Two side members form the lower arm of a bomb disposal robot. Design one that serves left and right. Datum is the shoulder axis, with a 25 mm shaft. A 20 mm shaft pushed by the lift jacks lies 250 mm ahead on the arm's line. The elbow's 20 mm shaft lies 665 mm ahead and 45 mm up. Shoulder and elbow shafts must not turn in the member; each has a flat there, 1 mm deep, for a set screw. An electronics box sits on top, 80 mm above the line, on M5 screws at 294 and 374 mm. A lamp hangs below at 328 and 352 mm, also on M5. The tip carries a cable guide, on M4 screws 7 mm above and below the line, and a tool post. M6 screws with wing nuts cross the member at 652 mm, 72 mm up, and at 634 mm, 28 mm up. A cable clip's M6 bolt sits at 70 mm, 5 mm below the line. Each member sees up to 550 N m in bending and 3 kN along its length. It works outdoors; 50 a year.

The three shafts must stay parallel across two members, or the jacks bind. I mill the member from 30 mm 6061-T6 plate and bore all three holes in one set-up, 0.03 mm over the shafts.

The box sets the height: the top edge runs flat at 80 mm under it, then slopes down to the elbow. That depth leaves strength to spare, so three windows take out weight. Beside the middle one, the chords lie 66 mm apart between centres. 550 N m makes 8.3 kN in each, and the upper chord, less its M5 hole, has 695 mm²: 12 MPa. The 3 kN along the arm adds little.

The 30 mm thickness gives the edges room for threads. M8 set screws reach the shoulder and elbow shafts from the edge and stop them turning. Box, lamp and cable guide screw straight into the edges, and a 13 mm socket at the tip takes the tool post. Every hole is in both members, so one part fits either side.

The part in CadQuery (millimetres):

```python
"""Truss, in side view from the shoulder axis: -x runs ahead along the arm, y is up, and one face lies on z = 0."""

import cadquery as cq


def both(size):
    return -size, size


ELBOW = (-665, 45)
LIFT_PIN = (-250, 0)
SLIP = 0.03
TRUSS_T = 30
CHORD = 15
CHORD_END = -658
TRUSS_TOP = 80
TRUSS_END = -690
SHOULDER_D = 25
SHAFT_D = 20
CHORD_SEAM, SEAM = [(-620, CHORD - 2), (-45, CHORD - 2)], (2, 0.5)
TRUSS_STUDS, GUIDE_SCREWS, LAMP_SCREWS = [(-652, 72), (-634, 28)], both(7), (-328, -352)
TRUSS_CLIP = (-70, -5)
ARM_BOX_FEET = both(40)
ARM_BOX_Y = -334


def outline(*corners):
    """A sketch through corners (x, y, radius)."""
    points = [(x, y) for x, y, _ in corners]
    sketch = cq.Sketch().polygon([*points, points[0]])
    for x, y, radius in corners:
        sketch = sketch.reset().vertices(cq.selectors.NearestToPointSelector((x, y, 0))).fillet(radius)
    return sketch.reset()


def plate(thickness, *corners):
    return cq.Workplane("XY").placeSketch(outline(*corners)).extrude(thickness)


middle, lift = TRUSS_T / 2, LIFT_PIN[0]
piece = plate(
    TRUSS_T, (22, -22, 20), (22, 22, 20), (-40, 22, 10), (-262, TRUSS_TOP, 5), (-402, TRUSS_TOP, 5), (-622, 32, 5), (-622, 66, 3), (-640, 84, 3), (TRUSS_END, 84, 3), (TRUSS_END, 20, 3),
    (CHORD_END, 20, 5), (CHORD_END, -CHORD, 2), (lift - 35, -CHORD, 10), (lift - 18, -21, 10), (lift + 18, -21, 10), (lift + 35, -CHORD, 10), (-50, -CHORD, 10), (-30, -22, 10))
for window in ([(-100, CHORD + 2), (-243, 54), (-243, CHORD + 2)], [(-265, CHORD + 2), (-265, 54), (-375, 54), (-375, CHORD + 2)], [(-397, CHORD + 2), (-397, 56), (-590, CHORD + 2)]):
    piece = piece.cut(plate(TRUSS_T, *[(*corner, 5) for corner in window]))  # round window corners

# a shallow groove along the lower chord, in both faces, only for looks
(seam_start, seam_y), (seam_end, _) = CHORD_SEAM
for z in (0, TRUSS_T - SEAM[1]):
    groove = (
        cq.Workplane("XY", origin=((seam_start + seam_end) / 2, seam_y, z))
        .slot2D(seam_end - seam_start + SEAM[0], SEAM[0])
        .extrude(SEAM[1])
    )
    piece = piece.cut(groove)

# holes down from the face at z = TRUSS_T, the pin holes with a lead-in chamfer
piece = (
    piece.copyWorkplane(cq.Workplane("XY", origin=(0, 0, TRUSS_T)))
    .pushPoints([(0, 0)])
    .cskHole(SHOULDER_D + SLIP, SHOULDER_D + SLIP + 2 * 0.5, 90)
    .pushPoints([LIFT_PIN, ELBOW])
    .cskHole(SHAFT_D + SLIP, SHAFT_D + SLIP + 2 * 0.5, 90)
    .pushPoints([*TRUSS_STUDS, TRUSS_CLIP])
    .hole(6)
)

piece = (
    piece.copyWorkplane(cq.Workplane("YZ", origin=(TRUSS_END, 0, 0)))
    .pushPoints([(70, middle)]).circle(13 / 2).cutBlind(22)  # socket for a tool post
    .pushPoints([(ELBOW[1], middle)]).circle(8 / 2).cutBlind(20)
)
piece = (
    piece.copyWorkplane(cq.Workplane("XZ", origin=(0, 22, 0)))
    .pushPoints([(0, middle)]).circle(8 / 2).cutBlind(14)
)
piece = (
    piece.copyWorkplane(cq.Workplane("XZ", origin=(0, TRUSS_TOP, 0)))
    .pushPoints([(ARM_BOX_Y + y, middle) for y in ARM_BOX_FEET]).circle(5 / 2).cutBlind(17)
)
piece = (
    piece.copyWorkplane(cq.Workplane("XZ", origin=(0, -CHORD, 0)))
    .pushPoints([(y, middle) for y in LAMP_SCREWS]).circle(5 / 2).cutBlind(-17)
)
piece = (
    piece.copyWorkplane(cq.Workplane("YZ", origin=(CHORD_END, 0, 0)))
    .pushPoints([(z, middle) for z in GUIDE_SCREWS]).circle(4 / 2).cutBlind(13)
)

result = piece
```
